Upper skin of a pocket drone's body. Datum in mm: x from the centreline, y aft from the nose, z up.

- Frame: meets it at z 37, with 1.6 holes at (±25.5, 20.7) and (±23.8, 33.6), and at z 41 at (±15, 119.5). Behind y 46 its roof, x ±20, stands inside to z 39.5.
- Front hinges at (±27.3, 44.9): a 2.0 pin with a 0.2 chamfer ends at z 44.36 and pushes sideways with 10 N. The 9.6 arm root reaches z 42.85; the arm swings 114° outward from 4° off straight aft. Its flanks lie 4.72 outside and 3.2 inside its centreline, and 10.2 from the hinge it steps up to z 46.
- Nose: 11.75 eye barrels at x ±21, z 35.3, back to y 3.4; behind each a 5 mm square camera, to y 6.
- Inside: satellite antenna, to z 47.2 at y 44 to 63; circuit board and wires, x ±17.5, to about z 47 at y 66 to 114.
- Camera plate, top at z 36.2: a knock mustn't lift it over 1 mm. It is free at (±14.5, 14.5) and (±16, 27).
- Tail, y 125 to 129: battery, x ±17.3 to z 38.1; camera panel, x ±13.9 at z 38.7, narrowing to ±13.5 at z 46.1.
- Folded arms: behind y 56 stay within x ±23.

Outdoors, 40 °C. 100,000 a year.

The shell has to cover an antenna, steady two pins and stay light. Plastic lets the satellite signal through. I choose PC-ABS, injection moulded, with a 1 mm wall and 1.5° of draft on the skin.

It is 64 mm wide at the shoulders, where the hinges are, and sweeps in to about 43 mm behind them, clear of the folded arms. Its crown peaks near z 51.7.

Each pin ends in a 2.05 mm socket in a 4.6 mm boss. Short of its chamfer the pin bears over 1.16 mm, so 10 N presses with 10 / (2 x 1.16) = 4.3 MPa. The skin over the socket is the thin spot.

Six bosses with 1.1 mm pilot holes take 1.4 mm thread-forming screws from below, so no screw shows on top. Bosses that are solid above their screws, or solid blocks 3.2 mm wide that run up to 8.6 mm to the side wall, would leave sink marks on a 1 mm skin. So the front four are round 3.2 mm bosses, each tied to the side wall by a rib at most 0.6 mm thick, and all six pilots run on up to the skin, with nothing but the skin left over them. The longest are about 8 mm deep and their core pins are slender, so ejector sleeves push the bosses off the pins, and the gate doesn't point at them. The bosses' walls are still (3.2 - 1.1) / 2 = 1.05 mm thick, and with their draft about 1.15 mm at the skin, where about 0.6 mm is safe. So I give the mould's outer face a fine spark-eroded texture, which 1.5° of draft allows, to hide the faint marks that remain. Four 1.4 mm posts end at z 37.1, 0.9 mm over the camera plate. Recesses let the arm roots swing, and the nose and tail are notched for eyes, battery and camera panel.

The model, in CadQuery:

```python
"""Top shell. A fine spark-eroded texture on its outside hides faint sink marks."""

import math
import cadquery as cq

WALL = 1.0
DRAFT = 1.0
CORE_DRAFT = 0.6  # on ribs, bores and long cores
SKIN_DRAFT = 1.5
SHUT_OFF = 3.0  # on the edges of windows, where steel shuts on steel
GLUE = 0.05  # bond line
SIDES = (1, -1)  # left, right
BOSS_D = 3.2
PILOT_D = 1.1
BOSS_RIB = 0.4  # just below the seam; its draft thickens it to 0.6 at the skin
SEAM = 37.0  # top shell on the frame
TAIL = 124.0
SHELL_END = 129.0
CROWN_ROWS = [(-3.5, 23.6, 38.4, 3.0, -0.2, 0), (1.5, 25.3, 38.6, 3.0, -0.2, 4.0), (4.3, 26.3, 39.6, 3.0, -0.25, 6.0), (5.4, 26.8, 41.3, 3.0, -0.25, 6.5), (6.5, 27.3, 42.8, 3.2, -0.12, 6.5),
              (8.6, 28.0, 44.1, 3.4, 0.0, 6.2), (13, 29.1, 45.3, 3.4, 0.1, 5.4), (21, 30.6, 46.9, 3.5, 0.15, 3.3), (30, 31.6, 48.1, 3.8, 0.18, 1.2), (39, 32.1, 49.0, 4.1, 0.21, 0.1),
              (45, 32.1, 49.5, 4.25, 0.21, 0), (49, 32.1, 49.8, 4.3, 0.21, 0), (51.4, 31.7, 49.95, 4.3, 0.205, 0), (52.7, 30.3, 50.03, 4.5, 0.187, 0), (53.4, 28.2, 50.08, 4.8, 0.162, 0),
              (53.9, 26.0, 50.11, 5.1, 0.137, 0), (54.4, 23.9, 50.14, 5.6, 0.115, 0), (55.5, 22.0, 50.21, 6.1, 0.096, 0), (57.6, 21.2, 50.35, 6.2, 0.087, 0), (61.5, 21.2, 50.6, 5.8, 0.08, 0),
              (69, 21.3, 51.05, 5.2, 0.07, 0), (82, 21.55, 51.5, 4.8, 0.06, 0), (96, 22.0, 51.7, 4.7, 0.06, 0), (108, 22.2, 51.5, 4.6, 0.06, 0), (117, 22.2, 51.0, 4.5, 0.06, 0),
              (124, 21.7, 50.2, 4.2, 0.06, 0), (SHELL_END, 19.2, 48.3, 3.8, 0.06, 0)]
NOSE_R, NOSE_TIP = 58.0, -1.0  # the nose in plan
NOSE_RAKE = 0.3 / 15  # set-back per height above the seam
TUNNEL_TOP = 38.3
NOSE_SCREWS = [(25.5, 20.7), (23.8, 33.6)]
TAIL_SCREW = (15.0, 119.5)
TAIL_BOSS = 41.0
EYE_X, EYE_Z, EYE_R, EYE_SEAT = 21.0, 35.3, 5.95, 2.3
VISOR_HALF, VISOR_TOP, VISOR_R = 13.5, 46.1, 3.2
FOLD = 114.0  # swing of each arm
ROOT_R = 4.8
ARM_OUT = 4.72
ARM_IN = 3.2
HINGE, HEADING, EAR, CLIP_SUNK = (27.3, 44.9), 86.0, 43.0, 0.45  # of the front arms
END_PLAY = 0.15
PIN_L = 13.4
PIN_HOLE = 2.05
CLIP_AT = 11.45
PLATE_Z = 35.0
PLATE_T = 1.2
PLATE_POSTS, PLATE_POST_D, PLATE_RISE = [(14.5, 14.5), (16.0, 27.0)], 1.4, 0.9
PACK_HALF = 17.3


def slope(degrees):
    return math.tan(math.radians(degrees))


def rect(u0, u1, v0, v1):
    return [(u0, v0), (u1, v0), (u1, v1), (u0, v1)]


def pairs(places):
    return [(side * x, y) for x, y in places for side in SIDES]


def outline(corners, z, inset=0.0):
    """A closed outline through corners (x, y) at height z, moved inward by inset."""
    points = [cq.Vector(x, y, 0) for x, y in corners]
    ring = list(zip(points[-1:] + points[:-1], points, points[1:] + points[:1]))
    sense = math.copysign(1, sum(p.cross(q).z for _, p, q in ring))
    moved = []
    for before, p, after in ring:
        a, b = (p - before).normalized(), (after - p).normalized()
        reach = inset * sense / (1 + a.dot(b))
        moved.append(cq.Vector(p.x - (a.y + b.y) * reach, p.y + (a.x + b.x) * reach, z))
    return cq.Wire.makePolygon(moved, close=True)


def slab(corners, start, end, draft):
    """An outline drawn out from start to end; it narrows by the draft on its way."""
    wires = [outline(corners, start), outline(corners, end, abs(end - start) * slope(draft))]
    return cq.Workplane(obj=cq.Solid.makeLoft(wires, True))


def pegs(places, d, start, end, draft):
    """Round bosses, d across at start; they narrow by the draft on their way."""
    length = abs(end - start)
    cone = cq.Solid.makeCone(d / 2, d / 2 - length * slope(draft), length, cq.Vector(0, 0, 0), cq.Vector(0, 0, end - start))
    return cq.Workplane(origin=(0, 0, start)).pushPoints(places).eachpoint(lambda loc: cone.moved(loc), True)


def holes(places, d, start, end):
    return cq.Workplane(origin=(0, 0, start)).pushPoints(places).circle(d / 2).extrude(end - start)


def both(tool):
    """A tool of the left side, and its twin on the right."""
    return tool.mirror("YZ", union=True)


def arch(y, half, base, top, fullness, camber, lead, steps=20):
    """A smooth half section from the base up to the crown. Fullness 2 is an ellipse, 6 nearly square.
    Its middle runs ahead of y by lead."""
    high, points = top - base, []
    lean = slope(SKIN_DRAFT) * high
    for k in range(steps + 1):
        c, s = math.cos(k * math.pi / steps), abs(math.sin(k * math.pi / steps))
        r = (abs(c) ** fullness + s ** fullness) ** (-1 / fullness)
        across, rise = r * c, r * s
        points.append(cq.Vector((half - lean * rise) * across, y - lead * (1 - across ** 2), base + high * rise * (1 - camber * across ** 2)))
    ways = [cq.Vector(-lean, 0, way * high * (1 - camber)) * (math.pi / steps) for way in (1, -1)]
    return cq.Edge.makeSpline(points, tangents=ways, parameters=list(range(steps + 1)), scale=False)


def faired(rows):
    """Rows along the smooth curve that the given ones guide: each corner between them is cut off twice."""
    for _ in range(2):
        cuts = [tuple(u + (v - u) * t for u, v in zip(a, b)) for a, b in zip(rows, rows[1:]) for t in (0.25, 0.75)]
        rows = [rows[0], *cuts[1:-1], rows[-1]]
    return rows


def crown(inset=0.0):
    """The top shell's skin, or with an inset the room inside it. It rolls down to the visor, and sweeps in behind the shoulders."""
    base, sections = SEAM - 0.3 - inset / 2, []
    for before, (y, half, top, n, camber, lead), after in zip(CROWN_ROWS[:1] + CROWN_ROWS, CROWN_ROWS, CROWN_ROWS[1:] + CROWN_ROWS[-1:]):
        run = after[0] - before[0]
        flare, climb = math.atan2(after[1] - before[1], run), min(abs(after[2] - before[2]) / run, 0.8)
        half -= inset * math.cos(flare)
        sections.append((y + inset * math.sin(flare), half, base, top - inset * (0.05 + math.hypot(1, climb)), n, camber, lead))
    arches = [arch(*row) for row in faired(sections)]
    wires = [cq.Wire.assembleEdges([a, cq.Edge.makeLine(a.endPoint(), a.startPoint())]) for a in arches]
    return cq.Workplane(obj=cq.Solid.makeLoft(wires))


def ahead_of_nose(inset=0.0):
    """All that lies before the rounded front that this shell shares with the frame."""
    low, high = SEAM - 2, 52
    r_low, r_high = (NOSE_R - inset - NOSE_RAKE * (z - SEAM) for z in (low, high))
    nose = cq.Solid.makeCone(r_low, r_high, high - low, cq.Vector(0, NOSE_TIP + NOSE_R, low), cq.Vector(0, 0, 1))
    block = cq.Workplane(origin=(0, -8, SEAM - 1.5)).box(68, 20, 15.5, centered=(True, False, False))
    return block.cut(cq.Workplane(obj=nose))


def tail_rake(inset=0.0):
    """All that lies behind the top shell's raked tail."""
    y = SHELL_END - 0.2 - inset
    return cq.Workplane("YZ").polyline([(y, SEAM - 2), (y - 0.7, SEAM + 16), (y + 6, SEAM + 16), (y + 6, SEAM - 2)]).close().extrude(25, both=True)


def on_arm(corners, swing=0.0):
    """Corners given along a left arm (x to the motor, y toward its inner face), in plan."""
    c, s = math.cos(math.radians(HEADING - swing)), math.sin(math.radians(HEADING - swing))
    return [(HINGE[0] + x * c - y * s, HINGE[1] + x * s + y * c) for x, y in corners]


def hinge_plan():
    """The recess that an arm's root swings in. Its two long faces are the stops."""
    closed = on_arm([(-3.2, 5.3), (7.0, 5.3), (7.0, ARM_IN + 0.01), (22, ARM_IN + 0.01), (22, -20)])
    opened = on_arm([(22, -ARM_OUT - 0.01), (-1.5, -ARM_OUT - 0.01)], FOLD)
    return [*closed, *opened]


def eye_barrel(start, end):
    return cq.Workplane("XZ", origin=(0, start, 0)).center(EYE_X, EYE_Z).circle(EYE_R).extrude(start - end)


# the room inside the shell, less all that stands in it
inside = crown(WALL)
stop_wall = on_arm([(-1.5, -ARM_OUT + 1), (9, -ARM_OUT + 1), (9, -ARM_OUT - 1.45), (-1.5, -ARM_OUT - 1.45)], FOLD)
room = (
    inside.cut(ahead_of_nose(WALL))
    .cut(tail_rake(WALL))
    .cut(both(slab(stop_wall, SEAM - 2, 52, -CORE_DRAFT)))
    .cut(pegs(pairs([HINGE]), 4.6, EAR - 1, 52, -DRAFT))  # boss for the hinge pin
    .cut(pegs(pairs(NOSE_SCREWS), BOSS_D, SEAM - 2, 53, -CORE_DRAFT))
)
# thin ribs tie these bosses to the side walls
for x, y in NOSE_SCREWS:
    room = room.cut(both(slab(rect(x, 36, y - BOSS_RIB / 2, y + BOSS_RIB / 2), SEAM - 2, 53, -CORE_DRAFT)))
room = room.cut(pegs(pairs([TAIL_SCREW]), BOSS_D, TAIL_BOSS, 53, -CORE_DRAFT))
# posts stop the gimbal plate before a knock from below can pull it off its dampers
room = room.cut(pegs(pairs(PLATE_POSTS), PLATE_POST_D, PLATE_Z + PLATE_T + PLATE_RISE, 53, -CORE_DRAFT))

below_seam = cq.Workplane(origin=(0, 0, 20)).rect(300, 300).extrude(SEAM - 20)
shell = crown().cut(ahead_of_nose()).cut(tail_rake()).cut(below_seam).cut(room)

# recesses for the roots of the front arms
hinge_recess = slab(hinge_plan(), EAR, SEAM - 1, -SHUT_OFF).union(pegs([HINGE], 2 * ROOT_R + 0.6, EAR, SEAM - 1, -CORE_DRAFT))
shell = shell.cut(both(hinge_recess))

# The pin's head lies so far down that its clip bears on the arm's root.
pin_seat = EAR - END_PLAY - CLIP_SUNK + 0.01 - CLIP_AT
# sockets steady the pins' tips
shell = shell.cut(holes(pairs([HINGE]), PIN_HOLE, EAR - 0.5, pin_seat + PIN_L + 0.15))

# room for the back of each eye and its camera, open toward the seam
camera = cq.Workplane(origin=(EYE_X - 4.6, 0, EYE_Z - 6)).box(7.6, 9, 9, centered=False).edges("|Y").fillet(0.6)
shell = shell.cut(both(eye_barrel(-4, EYE_SEAT + 1.1 + GLUE))).cut(both(camera))

# opens the thin nose wall behind each eye's barrel
behind_eye = eye_barrel(0, 6).intersect(slab(rect(10, EYE_X + 1.2, -4, 8), SEAM - 1, 50, DRAFT))
shell = shell.cut(both(behind_eye))

# The top shell's tail is open for the pack and for the rear cameras' visor.
pack_notch = cq.Workplane(origin=(0, TAIL + 1, SEAM - 1)).box(2 * (PACK_HALF + 0.3), 6, TUNNEL_TOP + 0.2 - (SEAM - 1), centered=(True, False, False))
top_half = VISOR_HALF + 0.1
low_half = top_half + (VISOR_TOP - SEAM + 1) * slope(SHUT_OFF)
visor_notch = (
    cq.Workplane("XZ", origin=(0, TAIL + 1, 0))
    .polyline([(low_half, SEAM - 1), (top_half, VISOR_TOP + 0.1), (-top_half, VISOR_TOP + 0.1), (-low_half, SEAM - 1)])
    .close()
    .extrude(-6)
    .faces(">Z")
    .edges("|Y")
    .fillet(VISOR_R)
)
shell = shell.cut(pack_notch).cut(visor_notch)

# The pilots run on up to the skin, so that no thick plastic is left over them to sink.
shell = shell.cut(holes(pairs(NOSE_SCREWS), PILOT_D, SEAM - 0.1, 53).intersect(inside))
shell = shell.cut(holes(pairs([TAIL_SCREW]), PILOT_D, TAIL_BOSS - 0.1, 53).intersect(inside))

result = shell
```
